Please design the arm that catches one Go stone and sweeps it off a narrow strip, left or right, in a classroom sorting robot. Measure from the servo shaft, x pointing to where stones come from.

The stone is 19 mm across and 5.3 mm thick, with its widest rim 2.65 mm above the deck. It arrives along x and stops with its centre at 46 mm, sometimes 44. The nose that pushes it follows to 55 mm, within 9 mm of the centreline. The strip ends 13.5 mm either side of x, and the servo swings 30° each way.

The servo's horn has a 6.9 mm hub and a blade whose underside is 5.1 mm above the deck, with an M2 hole at 12.4 mm. Screw heads 0.6 mm high lie on the deck below. Another screw head comes within 59 mm of the shaft, so stay inside that radius. The servo stalls at 0.16 N m. We need 300 a year.

A flat arm is enough, so it is laser cut from 3 mm clear acrylic. Hung under the horn's blade, it spans 2.1 to 5.1 mm above the deck, which covers the stone's rim and clears the screw heads.

The hub pilots the arm in a 7.1 mm hole, and an M2 screw through a 2.2 mm hole stops it turning on the horn.

The mouth is 24 mm wide, 2.5 mm more than the stone on each side, because the stone may arrive off centre. The prongs reach 56 mm and their corners stay inside 58 mm. The opening narrows to a seat of 10 mm radius, whose shoulders stop an overrunning stone at 44 mm before it can wedge in the notch behind.

If a prong tip jams, the stalled servo gives 0.16 / 0.056 = 2.9 N. At the seat, 12.7 mm back, the prong is 3 mm wide, so the stress is 36 / 4.4 = 8 MPa.

The part in CadQuery (millimetres):

```python
"""Fork."""

from math import acos, atan2, cos, degrees, hypot, radians, sin
import cadquery as cq

M2_CLEAR = 2.2
SHEET = 3
HUB_D = 6.9
HUB_PLAY = 0.2
ARM_SCREW_X = 12.4
FORK_ROOT_R = 8
FORK_L = 56
FORK_W = 28.5
FORK_MOUTH = 24
NOTCH_X = 25
NOTCH_W = 8.4
SEAT_X, SEAT_R, SEAT_ANGLE = 45, 10, 130  # a seat 1 deep in each flank, whose shoulders meet the stone at 36 degrees, too steep to wedge it


def on_circle(x, radius, angle):
    """The point at an angle on a circle centred on the x axis."""
    return x + radius * cos(radians(angle)), radius * sin(radians(angle))


def touch_angle(radius, point):
    """Where a tangent from the point touches a circle about the origin, on its left."""
    return degrees(atan2(point[1], point[0]) + acos(radius / hypot(*point)))


def arm(plate):
    """An arm hangs under the horn's blade: the hub is its pilot, and a screw with a nut clamps the two together."""
    return (
        plate.faces(">Z")
        .workplane(origin=(0, 0, 0))
        .hole(HUB_D + HUB_PLAY)
        .pushPoints([(ARM_SCREW_X, 0)])
        .hole(M2_CLEAR)
    )


tip, mouth, notch = (FORK_L, FORK_W / 2), (FORK_L, FORK_MOUTH / 2), (NOTCH_X, NOTCH_W / 2)
root = touch_angle(FORK_ROOT_R, tip)
lead_in = touch_angle(SEAT_R, (FORK_L - SEAT_X, FORK_MOUTH / 2))

# one half of the fork, mirrored across its centre line
plate = (
    cq.Workplane("XY")
    .moveTo(-FORK_ROOT_R, 0)
    .threePointArc(on_circle(0, FORK_ROOT_R, (180 + root) / 2), on_circle(0, FORK_ROOT_R, root))
    .lineTo(*tip)
    .lineTo(*mouth)
    .lineTo(*on_circle(SEAT_X, SEAT_R, lead_in))
    .threePointArc(
        on_circle(SEAT_X, SEAT_R, (lead_in + SEAT_ANGLE) / 2),
        on_circle(SEAT_X, SEAT_R, SEAT_ANGLE),
    )
    .lineTo(*notch)
    .lineTo(NOTCH_X, 0)
    .close()
    .extrude(SHEET)
    .edges("|Z").edges(">X")
    .fillet(0.8)
    .edges(cq.selectors.NearestToPointSelector((*notch, SHEET / 2)))
    .fillet(1.5)
    .mirror("XZ", union=True)
)

result = arm(plate)
```
